A small boat is carried by this folding handle, wet or dry, with 35 N pulling at the grip, upright or up to 35 degrees towards the bow. Its legs turn on 3 mm rivets in two forked posts 120 mm apart; taking the rivets' axis as datum, each fork is 8.1 mm wide, its floor is 6.5 mm below, and a sill 4.05 mm aft, with its top 2.3 mm below, must stop the leg both upright and folded aft. The deck is 9 mm under the axis, a hand 85 mm wide has to fit, and nothing may stand more than 50 mm above the axis; 20,000 a year.

A single bent bar does the job without joints. It is 8 mm round 304 stainless steel, which fills the 8.1 mm forks and is comfortable to hold. Strength isn't the limit: 35 N in mid-span gives 35 x 120 / 4 = 1,050 N mm, or 21 MPa in the bar.

The grip's centre is 26 mm above the rivets, which leaves 31 mm over the deck for fingers. Bends of 10 mm centreline radius keep 100 mm of it straight.

Each leg runs 5 mm past the rivet. That tail is the stop: it bears on the sill when upright, and the leg lies over the sill's corner after folding 59 degrees. At a 35 degree pull each leg brings 35 x sin 35° x 26 / 2 = 260 N mm onto it. The tail's corner swings within 6.4 mm, so it clears the fork's floor. The ends are chamfered 0.5 mm, and both rivet holes are 3.1 mm.

The model, in CadQuery:

```python
"""Handle. The pivot's axis is y."""

import cadquery as cq

HANDLE_Y = 60
HANDLE_D = 8
HANDLE_R = 10
HANDLE_RISE = 26
HANDLE_TAIL = 5
RIVET_HOLE = 3.1

path = (
    cq.Workplane("YZ")
    .moveTo(-HANDLE_Y, -HANDLE_TAIL)
    .lineTo(-HANDLE_Y, HANDLE_RISE - HANDLE_R)
    .tangentArcPoint((-HANDLE_Y + HANDLE_R, HANDLE_RISE), relative=False)
    .lineTo(HANDLE_Y - HANDLE_R, HANDLE_RISE)
    .tangentArcPoint((HANDLE_Y, HANDLE_RISE - HANDLE_R), relative=False)
    .lineTo(HANDLE_Y, -HANDLE_TAIL)
)

rivet_hole = cq.Workplane("XZ").circle(RIVET_HOLE / 2).extrude(HANDLE_Y + HANDLE_D, both=True)

handle = (
    cq.Workplane("XY", origin=(0, -HANDLE_Y, -HANDLE_TAIL))
    .circle(HANDLE_D / 2)
    .sweep(path)
    .faces("<Z")
    .edges()
    .chamfer(0.5)
    .cut(rivet_hole)
)

result = handle
```
